A battery of C cells in a hand-carried instrument needs an end contact at each pole. One design serves both: at one pole it meets a cell's plus nub, at the other it carries a soldered coil spring. Datum: the corner where the bay's end wall meets its roof, above the cell's axis.

- Cell: 26.2 mm diameter, axis 13.1 mm below the roof; nub 6.5 mm across and 1.5 mm high.
- Spring: 6.6 mm inside diameter, pressing with 10 N.
- Two ribs on the wall form a slot 13.4 mm wide and 1.0 mm deep, open at the bottom. They stand 2.8 mm off the wall, 9.6 mm apart.
- A reversed cell's flat end, resting on those ribs, must not make contact.
- The roof is 2.5 mm thick, with an opening 4.4 mm wide and 1.1 mm deep from the wall. A wire is soldered on above it.
- Current 0.19 A; −10 to 40 °C, damp air.
- 10,000 a year.

The contact must slide into a 1.0 mm slot, carry a small current and take solder. Mild steel strip, 0.8 mm thick, embossed, blanked and nickel plated, does this cheaply and resists damp.

The plate is 13 mm wide, which leaves 0.2 mm at each side, and 19 mm high. A pip is pressed out on the cell's axis, 1.2 mm high. Its top is 2.0 mm from the wall, 0.8 mm behind the ribs' faces: a nub reaches it and a flat end does not. The pip's base is 6.4 mm across, so it also centres the spring with 0.1 mm all round.

A 4 mm tail passes through the roof and is bent over by 45° after fitting, so the plate cannot drop out. The bend's inner radius equals the thickness. A 1.6 mm eye in the tail takes the wire for soldering.

CAD program (FreeCAD, mm):

```python
"""Terminal plate."""

from math import cos, radians, sin

import FreeCAD as App
import Part
from FreeCAD import Vector

WALL = 2.5
CELL_D = 26.2
PLATE_T, PLATE_W, PLATE_H, PIP_D, PIP_H = 0.8, 13, 19, 4, 1.2
TAIL_W, TAIL_NECK, TAIL_BEND, TAIL_L = 4, WALL - 0.55, 45, 4.5

mid_r, angle = 1.5 * PLATE_T, radians(TAIL_BEND)
s, c = sin(angle), cos(angle)
outer_r, inner_r = mid_r + PLATE_T / 2, mid_r - PLATE_T / 2


def bend_point(r, a):
    """Point at angle a along the tail's bend of radius r."""
    return Vector(-TAIL_W / 2, TAIL_NECK + r * sin(a), outer_r - r * cos(a))


along = Vector(0, c, s) * TAIL_L
p1 = Vector(-TAIL_W / 2, 0, 0)
p2 = bend_point(outer_r, 0)
p3 = bend_point(outer_r, angle)
p4 = p3 + along
p6 = bend_point(inner_r, angle)
p5 = p6 + along
p7 = bend_point(inner_r, 0)
p8 = Vector(-TAIL_W / 2, 0, PLATE_T)

profile = Part.Wire([
    Part.LineSegment(p1, p2).toShape(),
    Part.Arc(p2, bend_point(outer_r, angle / 2), p3).toShape(),
    Part.LineSegment(p3, p4).toShape(),
    Part.LineSegment(p4, p5).toShape(),
    Part.LineSegment(p5, p6).toShape(),
    Part.Arc(p6, bend_point(inner_r, angle / 2), p7).toShape(),
    Part.LineSegment(p7, p8).toShape(),
    Part.LineSegment(p8, p1).toShape(),
])
tail = Part.Face(profile).extrude(Vector(TAIL_W, 0, 0))

# the wire's eye
eye_y = TAIL_NECK + mid_r * s + TAIL_L / 2 * c
eye_z = PLATE_T / 2 + mid_r * (1 - c) + TAIL_L / 2 * s
normal = Vector(0, -s, c)
eye = Part.makeCylinder(0.8, 2 * PLATE_T, Vector(0, eye_y, eye_z) - normal * PLATE_T, normal)
tail = tail.cut(eye)

pip = Part.makeCone(PIP_D / 2 + PIP_H, PIP_D / 2, PIP_H, Vector(0, -CELL_D / 2, 0))

plate = Part.makeBox(PLATE_W, PLATE_H, PLATE_T, Vector(-PLATE_W / 2, -PLATE_H, 0))
corners = [e for e in plate.Edges if abs(e.tangentAt(e.FirstParameter).z) > 0.99]
plate = plate.makeFillet(2, corners)
plate = plate.fuse(tail)
plate = plate.fuse(pip.translated(Vector(0, 0, PLATE_T)))
plate = plate.cut(pip).removeSplitter()

result = plate
Part.show(result)
```
